- Carries the return wheel of a toothed drive belt and lets a fitter tighten the belt.
- Datum: the wheel's axis at mid-adjustment, on the flat face that the part lies on.
- That face has two M6 threads, 28 mm to each side of the axis, across the belt's direction.
- Wheel: it turns on a sleeve with an 8 mm bore and an 18 mm end face. Its flanges are 42 mm in diameter and begin 2 mm above this part.
- Adjustment: at least 5 mm each way along the belt, made with a key from the end away from the drive, and secure afterwards.
- Load: 1,200 N toward the drive, 17 mm above this part's outer face.
- Room: 32 mm from the axis away from the drive, adjustment included, and 50 mm to each side.
- 60 a year.

The plate must slide, lock, and hold a wheel that pulls with 1,200 N. It is milled from 6061 plate, 48 × 76 × 12 mm.

Two slots for the M6 screws give 6 mm of travel each way. From the far edge, an M5 thread runs into each slot. A set screw in it bears on the fixed M6 screw and pushes the plate away from the drive, so the belt is tightened evenly with 600 N a side and can't slip back.

A central M8 thread takes the wheel's screw. The 12 mm thickness gives it 1.5 diameters of thread, and leaves 3.5 mm above and below the M5 threads. At full adjustment the edge lies 24 + 6 = 30 mm from the datum, inside the 32 allowed. M6 cap heads clear the wheel's flanges by 2 mm.

CAD program (OpenSCAD, mm):

```openscad
// Idler plate. Slides on its two screws; a set screw bears on each to draw the belt tight.

$fn = 96;

eps = 0.1;
SIDES = [-1, 1];

CLEAR_6 = 6.6;
IDLER_PLATE_L = 48;
IDLER_PLATE_W = 76;
IDLER_PLATE_T = 12;
IDLER_SLIDE = 12;
IDLER_SCREW_Y = 28;

module drill(d, depth) {
    translate([0, 0, -depth])
        cylinder(d = d, h = depth + eps);
}

module slot(width, slide, depth) {
    translate([0, 0, -depth - eps])
        linear_extrude(depth + 2 * eps)
            hull()
                for (s = SIDES)
                    translate([s * slide / 2, 0])
                        circle(d = width);
}

module tap_through(m, thickness) {
    drill(m, thickness + eps);
}

module box(size, r) {
    offset(r = r)
        square([size[0] - 2 * r, size[1] - 2 * r], center = true);
}

difference() {
    linear_extrude(IDLER_PLATE_T)
        box([IDLER_PLATE_L, IDLER_PLATE_W], 3);

    for (s = SIDES)
        translate([0, s * IDLER_SCREW_Y, IDLER_PLATE_T])
            slot(CLEAR_6, IDLER_SLIDE, IDLER_PLATE_T);

    translate([0, 0, IDLER_PLATE_T])
        tap_through(8, IDLER_PLATE_T);

    for (s = SIDES)
        translate([IDLER_PLATE_L / 2, s * IDLER_SCREW_Y, IDLER_PLATE_T / 2])
            rotate([0, 90, 0])
                drill(5, (IDLER_PLATE_L - IDLER_SLIDE) / 2);
}
```
